Between a quadcopter's 227 g battery and the flat deck above it, something must stop the battery from sliding when the craft tilts or lands. The battery's upper face is 137 × 45 mm and the deck is 142 × 58 mm; two straps press them together. From their common centre, four M3 screw heads, 5.6 mm across, sit behind holes in the deck at ±15.6 mm both ways, and a screwdriver must reach them once the battery is off. Ground clearance leaves 4 mm of height for the part. The battery is changed after every flight, and one pad a year is made.

Foam sheet grips the battery's smooth wrap under strap pressure and gives way to its uneven face without marking it. At 2 mm it uses half of the height allowed. The load is small: with the craft tilted 45°, the battery pulls sideways with 0.227 × 9.81 × 0.71 = 1.6 N.

The pad measures 120 × 44 mm, nearly the whole face of the battery. It stops 8.5 mm short of each end and 0.5 mm short of each side, so no edge sticks out to catch when the battery is changed. It is taped to the deck and stays there.

Four 7.5 mm holes line up with the screws. They pass a screwdriver, so the screws can be tightened with the pad in place.

The part in CadQuery (millimetres):

```python
"""Battery pad."""

from math import cos, radians, sin
import cadquery as cq

ARM_ANGLES = (45, 135, 225, 315)
INNER_BOLT_R = 22
PACK_PAD = (120, 44, 2)  # keeps the pack from sliding
PACK_PAD_HOLE = 7.5  # lets a driver reach the inner hub bolts


def polar(r, angle):
    return r * cos(radians(angle)), r * sin(radians(angle))


INNER_BOLTS = [polar(INNER_BOLT_R, a) for a in ARM_ANGLES]


def foam_strip(length, width, thickness, places, hole):
    strip = cq.Workplane("XY").rect(length, width).extrude(thickness).edges("|Z").fillet(1)
    holes = cq.Workplane("XY").pushPoints(places).circle(hole / 2).extrude(thickness)
    return strip.cut(holes)


result = foam_strip(*PACK_PAD, INNER_BOLTS, PACK_PAD_HOLE)
```
